A guest rests a forearm and a mug on this part of an outdoor chair, then pushes up with 700 N, perhaps at its very front end. Measure forward from the leg's centreline at the arm's underside, and outward from the chair's middle: the leg's top is 78 mm long and starts 288 mm out, a rail runs back 541 mm between 310 and 335 out, and a bracket reaches 381 out between 6 and 24 forward. Dowels of 8 mm stand up 11 mm at 27 forward and 27 back, 299 out, and at 100, 280 and 460 back, 322.5 out; the chair's back passes 302 out at about 480 back, the arm may reach 475 out, a mug needs 100 mm at the front, and 400 right arms are made a year.

The front needs width for the mug, and the rear needs room for the chair's back. The arm therefore tapers from 127 at its widest to about 80 where the rear corners begin, and its inner edge runs outward from 283 to 310. That leaves about 4 mm beside the back.

It ends 120 ahead of the leg's centreline, which gives the hand something to push on. There 700 N acts 81 mm beyond the leg: 57 N m on about 6,800 mm³, or 8 MPa in teak 18 thick.

No fixing shows on top. Five blind holes, 12 deep, take the dowels and leave 6 mm of wood above them.

Corners of 35 and 70 mm at the front, and of 15 and 55 at the rear, keep points away from hips and knees. The router works both faces and rounds every long edge to 3 mm.

CAD program (OpenSCAD, mm):

```openscad
// Right arm, drawn upside down: z points down, and the underside is at z = 0.

$fn = 96;
eps = 0.01;

ROUND = 3;
SEAT_HALF = 270;
STRINGER_T = 25;
LEG_T = 30;
HOUSING = 7;
LAP = 8;  // the arm rail is let into the leg's top, and its tongue runs on behind the bracket
LEG_OUT = SEAT_HALF + STRINGER_T - HOUSING + LEG_T;
RAIL_IN = LEG_OUT - LAP;
ARM_T = 18;
ARM_FRONT = 120;
ARM_REAR = -577;
ARM_CORNERS = [[ARM_REAR, 310, 15], [ARM_FRONT, 283, 35], [ARM_FRONT, 416, 70], [ARM_REAR, 385, 55]];  // [x, out from the middle, radius]
ARM_RAIL_T = 25;
LEG_DOWELS_X = [-27, 27];
RAIL_DOWELS_X = [-100, -280, -460];
DOWEL_D = 8;
DOWEL_OUT = 11;
DOWEL_ROOM = 1;

LEG_DOWELS = [for (x = LEG_DOWELS_X) [x, RAIL_IN - (LEG_T - LAP) / 2]];
RAIL_DOWELS = [for (x = RAIL_DOWELS_X) [x, RAIL_IN + ARM_RAIL_T / 2]];

function xy(corner) = [corner[0], corner[1]];
function unit(v) = v / norm(v);

// The rounded edge round one corner, from the side before it to the side after it.
module corner_edge(before, corner, after) {
    radius = corner[2];
    u = unit(xy(before) - xy(corner));
    v = unit(xy(after) - xy(corner));
    centre = xy(corner) + radius * (u + v) / abs(cross(u, v));

    translate(centre)
        rotate(atan2(u[0], -u[1]))
            rotate_extrude(angle = 180 - acos(u * v), $fn = 180)
                translate([radius - ROUND, 0])
                    circle(r = ROUND, $fn = 48);
}

// A board below z = 0, its corners listed anticlockwise, with the edges round both faces rounded.
module board(corners, thickness) {
    n = len(corners);
    hull()
        for (i = [0 : n - 1], z = [-ROUND, ROUND - thickness])
            translate([0, 0, z])
                corner_edge(corners[(i + n - 1) % n], corners[i], corners[(i + 1) % n]);
}

difference() {
    board(ARM_CORNERS, ARM_T);

    for (p = concat(LEG_DOWELS, RAIL_DOWELS))
        translate([p[0], p[1], -(DOWEL_OUT + DOWEL_ROOM)])
            cylinder(d = DOWEL_D, h = DOWEL_OUT + DOWEL_ROOM + eps);
}
```
